Six AA cells rest on this door in the belly of a toy that stands 11 mm off the floor. Take the middle of the opening as datum, with z = 0 at the belly's outer face and z up into the toy. The opening is 59.4 x 94.4 mm in a floor 2.2 mm thick. At its front edge, at x = ±15, there are windows 8.6 mm wide, with room over the floor for 5.8 mm past the edge and up to z = 5.2. At the rear, a bay 13.4 mm wide leads to an M3 thread at (-14, 52.5), with a flat seat at z = 4. Round the screw, a recess in that seat, 6.2 mm across and 0.5 mm deep, has room for a washer. The cells lie at z = 2.2 and weigh 1.4 N. Beside them, from x = 27.3 to 29.3, there is room up to z = 6.2. The door may open only with a tool, its M3 screw (head 5.6 x 2.4 mm) must stay in it, and it mustn't spring out when the cells knock on it. Yearly need: 30,000.

One screw is quickest for a parent, so the front edge hooks in. Two tabs, 8 mm wide and 1.4 thick, reach 5.2 mm and overlap the floor by 5. To draw them out, the door would have to bow by √(3 x 5 x 99 / 8) = 13.6 mm, and the ground is 11 mm away.

The plate is ABS, 59 x 94 x 2 mm, injection moulded. A rib 4 mm high and 1.4 thick runs along each long edge, in the room beside the cells, and makes the door nearly four times as stiff as the flat plate. The tabs stand clear above the plate's edge, so the mould forms them without a slide.

A rounded tongue, 13 mm wide, carries the screw. Its boss rises to the seat at z = 4. The head sinks into a counterbore 2.6 mm deep, 0.2 mm behind the outer face, and the 1.4 mm left above it gives a retaining washer something to bear on.

CAD program (build123d, mm):

```python
"""Battery door."""

import math
from build123d import *

WALL = 2.2  # hull and shell
RIB_DRAFT = 0.7
GAP = 0.2  # between mouldings
BELLY = 11
BAY_Y = -5
DOOR_W, DOOR_L, DOOR_T, DOOR_R = 59, 94, 2, 3
DOOR_SCREW, DOOR_TONGUE, DOOR_SEAT = (-14, 47.5), 13, BELLY + 4
DOOR_TABS, TAB_W, TAB_T = (-15, 15), 8, 1.4
DOOR_REACH = 5.2
DOOR_RIB, DOOR_RIB_X = (1.4, 86, 4), 28.4  # along each long edge: thick, long, high
DOOR_HEAD_Z = BELLY + 2.6


def tan(degrees):
    return math.tan(math.radians(degrees))


def upward(x, y, z):
    """For a screw or a hole that runs toward +Z."""
    return Location((x, y, z), (180, 0, 0))


def turned(*profile, at=(0, 0)):
    """A body of revolution about Z through the points (r, z)."""
    return Solid.revolve(Face(Wire.make_polygon([(r, 0, z) for r, z in profile])), 360, Axis.Z).moved(Location(at))


def post(x, y, root, tip, d, draft=RIB_DRAFT):
    """A boss, or the steel that makes a well: d across at its tip and wider at its root."""
    return turned((0, root), (d / 2 + abs(tip - root) * tan(draft), root), (d / 2, tip), (0, tip), at=(x, y))


def outline(points, z=0, radius=0):
    wire = Wire.make_polygon([(x, y, z) for x, y in points])
    return Face(wire).fillet_2d(radius, wire.vertices()).outer_wire() if radius else wire


def pad(x0, x1, y0, y1, root, tip, radius=0, draft=RIB_DRAFT):
    """A rib, or the steel that makes a pocket: these sizes at its tip, and wider at its root."""
    (x0, x1), (y0, y1) = sorted((x0, x1)), sorted((y0, y1))
    rims = [outline([(x0 - g, y0 - g), (x1 + g, y0 - g), (x1 + g, y1 + g), (x0 - g, y1 + g)], z, radius and radius + g)
            for z, g in ((root, abs(tip - root) * tan(draft)), (tip, 0))]
    return Solid.make_loft(rims, ruled=True)


def centred_pad(at, width, length, root, tip, radius=0, draft=RIB_DRAFT):
    return pad(at[0] - width / 2, at[0] + width / 2, at[1] - length / 2, at[1] + length / 2, root, tip, radius, draft)


def prism_x(points, x0, x1):
    """An outline (y, z), drawn along X."""
    return Solid.extrude(Face(Wire.make_polygon([(x0, y, z) for y, z in points])), (x1 - x0, 0, 0))


def both_sides(*shapes):
    return [*shapes, *(s.mirror(Plane.YZ) for s in shapes)]


def tab(x, edge, reach):
    top = WALL + GAP
    return prism_x([(edge, 1), (edge, top), (edge - reach + 0.4, top), (edge - reach, top + 0.4), (edge - reach, top + TAB_T),
                    (edge + TAB_T, top + TAB_T), (edge + TAB_T, 1)], x - TAB_W / 2, x + TAB_W / 2)


screw, (rib_t, rib_l, rib_h) = (DOOR_SCREW[0], DOOR_SCREW[1] - BAY_Y), DOOR_RIB
with BuildPart() as door:
    with BuildSketch(Plane.XY.offset(DOOR_T)):
        RectangleRounded(DOOR_W, DOOR_L, DOOR_R)
        with Locations((screw[0], screw[1] - DOOR_TONGUE / 2)):
            SlotOverall(2 * DOOR_TONGUE, DOOR_TONGUE, rotation=90)
    extrude(amount=-DOOR_T)
    add([post(*screw, 1, DOOR_SEAT - BELLY, 10.4), *(tab(x, -DOOR_L / 2, DOOR_REACH) for x in DOOR_TABS)])
    add(both_sides(centred_pad((DOOR_RIB_X, 0), rib_t, rib_l, DOOR_T, DOOR_T + rib_h, 0.4)))
    with Locations(upward(*screw, 0)):
        CounterBoreHole(3.3 / 2, 7.8 / 2, DOOR_HEAD_Z - BELLY)

result = door.part
```
